- A plain, coloured ground for the maker's name on the front of a clean-room machine.
- It sits on a flat, polished steel front, with its centre 245 mm from the left end and 706 mm above the ground.
- Free flat area: from the left end, between removable covers that end at z 523 and a window that starts at z 845.
- The steel behind it must stay unpierced and show no fasteners.
- Load: its own weight and wiping by hand with water or alcohol.
- Room at 20 °C. It must not shed particles.
- 12 a year.

With 12 plates a year, a laser-cut blank is enough; no tool is needed. I use 2 mm 304, 318 × 62 mm, which fits well inside the flat area. It does not rust under the paint if wiping ever wears through.

The front may not be pierced, so the plate has no holes and its whole flat back is free for adhesive tape. It weighs 318 × 62 × 2 mm³ × 7.9 g/cm³ = 0.31 kg. That is 3 N on 19,700 mm², or 0.00015 N/mm², a very small load for a bond.

The corners have a radius of 2 mm, and the front edges are broken by 0.3 mm before painting. A cloth then does not catch, and the 40 µm coat does not thin out over a sharp edge. The lettering is not part of this blank.

The model, in FreeCAD:

```python
"""Nameplate. The origin is the middle of its back; x runs to the right, y up, and z out from the machine's front."""

import FreeCAD as App
import Part
from FreeCAD import Vector

EDGE_BREAK = 0.3
PANEL_T = 2
NAMEPLATE = (318, 62)


def panel(size):
    width, height = size
    plate = Part.makeBox(width, height, PANEL_T, Vector(-width / 2, -height / 2, 0))
    corners = [e for e in plate.Edges if abs(e.CenterOfMass.z - PANEL_T / 2) < 1e-4]
    return plate.makeFillet(2, corners)


def break_edges(sheet):
    """The cut edges round the front face, where a hand meets them. They are broken before the plate is painted."""
    outer = [e for e in sheet.Edges if abs(e.CenterOfMass.z - PANEL_T) < 1e-4]
    return sheet.makeChamfer(EDGE_BREAK, outer)


result = break_edges(panel(NAMEPLATE))
Part.show(result)
```
